A robot's upper box stands above its lower one, and laser scanners look out through the gap between them. This piece is one of two main supports in that gap.

- Gap to fill: 20 mm, between an 8 mm tapped plate below and a 3 mm tray above.
- The two supports lie lengthwise at 135 mm either side of the centreline. Cable tubes 60 mm across stand 70 mm from the centreline.
- The plate below reaches from 160 mm in front of the robot's middle to 165 mm behind it, and has M5 threads at ±60 and ±140 mm from the middle.
- The outer threads take bolts that come down through the tray; the inner ones must hold the support before the tray arrives.
- The 130 kg above may be centred 62 mm off the middle lengthwise, and its weight doubles over bumps.
- Needed: 120 a year.

The gap equals the height of standard 20 x 20 mm slotted profile, so the spacer is a length of that in 6063-T6, sawn, drilled and anodised black. Nothing has to be machined to height.

It is 306 mm long, so it ends 7 mm inside the plate's front edge and covers the outer bolts with 13 mm to spare. Those bolts are 280 mm apart. A load centred 62 mm off the middle falls well between them, so at rest the spacer is only pressed, not lifted at one end.

The holes at ±60 mm have 9 mm counterbores 6.5 mm deep, down to the core. Their M5 heads sit below the top face and the tray lies flat on it. These screws fix the spacer first. The holes at ±140 mm are plain 5.5 mm, since the long bolts have their heads above the tray.

At 20 mm wide it leaves 25 mm to the cable tube and hides little of the gap.

CAD program (build123d, mm):

```python
"""Long spacer."""

from build123d import *

SIDES = (-1, 1)  # near and far, or front and rear
CLEAR = {3: 3.4, 4: 4.5, 5: 5.5, 6: 6.6}
HANGING = (Align.CENTER, Align.CENTER, Align.MAX)
PROFILE = 20
SLOT, LIP, CAVITY, SLOT_DEPTH, CORE_BORE, PROFILE_R = 6.2, 1.8, 11, 6.5, 4.2, 1
COUNTERBORE, END_THREAD = 9, 15
CROSS_X = 140
LONG_SPACER_L = 306
LONG_SPACER_FIX = 60


def facing(at, way, x=None):
    """A place whose own z points the given way."""
    return Plane(origin=at, x_dir=x, z_dir=way).location


def outline(points, radius=0, plane=Plane.XY):
    """A closed sketch through the points; a third number gives a corner a radius of its own."""
    turning = sum(a[0] * b[1] - b[0] * a[1] for a, b in zip(points, [*points[1:], points[0]]))
    with BuildSketch(plane) as sketch:
        Polygon(*[p[:2] for p in points][:: 1 if turning > 0 else -1], align=None)
        for p in points:
            if r := p[2] if len(p) > 2 else radius:
                fillet(sketch.vertices().sort_by_distance((p[0], p[1], 0))[0], r)
    return sketch.sketch


def drill(places, diameter, depth=None):
    """Holes along -z of each place: blind if a depth is given."""
    with Locations(*places):
        if depth:
            Cylinder(diameter / 2, depth, align=HANGING, mode=Mode.SUBTRACT)
        else:
            Hole(diameter / 2)


def profile_corners(cells=1):
    """The outline of 20 mm slot-6 profile, one or two cells wide, as (x, y, radius)."""
    half, core = PROFILE / 2, PROFILE / 2 - SLOT_DEPTH
    foot = core - 1.05
    wing = [(SLOT / 2, half), (SLOT / 2, half - LIP), (CAVITY / 2, half - LIP), (CAVITY / 2, core + CAVITY / 2 - foot), (foot, core)]
    slot = wing + [(-x, y) for x, y in wing[::-1]]
    reach = (cells - 1) * half
    side = [(reach + y, -x, 0) for x, y in slot] + [(reach + half, half, PROFILE_R)]
    side += [(x + c, y, 0) for c in profile_cores(cells)[::-1] for x, y in slot] + [(-reach - half, half, PROFILE_R)]
    return side + [(-x, -y, r) for x, y, r in side]


def profile_cores(cells):
    return [(k - (cells - 1) / 2) * PROFILE for k in range(cells)]


WIDE_PROFILE_VOID = [(x * i, y * j) for i, j, way in ((1, 1, 1), (-1, 1, -1), (-1, -1, 1), (1, -1, -1)) for x, y in [(6.5, 2.45), (3, 5.95), (3, 8.2)][::way]]


def profile_section(cells=1, plane=Plane.YZ):
    with BuildSketch(plane) as section:
        add(outline(profile_corners(cells)))
        with Locations(*[(c, 0) for c in profile_cores(cells)]):
            Circle(CORE_BORE / 2, mode=Mode.SUBTRACT)
        if cells == 2:
            add(outline(WIDE_PROFILE_VOID), mode=Mode.SUBTRACT)
    return section.sketch


length = LONG_SPACER_L
counterbored = (-LONG_SPACER_FIX, LONG_SPACER_FIX)
through = (-CROSS_X, CROSS_X)
sideways = ()
lead_holes = ()
tapped = False
cells = 1

with BuildPart() as piece:
    extrude(profile_section(cells), length / 2, both=True)
    seats = [Pos(x, 0, PROFILE / 2) for x in counterbored] + [facing((x, PROFILE / 2, 0), (0, 1, 0)) for x in sideways]
    if seats:
        drill(seats, COUNTERBORE, SLOT_DEPTH)
        drill(seats, CLEAR[5])
    if through:
        drill([Pos(x, 0, 0) for x in through], CLEAR[5])
    if lead_holes:
        drill([facing((x, 0, 0), (0, 1, 0)) for x in lead_holes], CLEAR[5])
    if tapped:
        drill([facing((e * length / 2, 0, 0), (e, 0, 0)) for e in SIDES], 5, END_THREAD)

result = piece.part
```
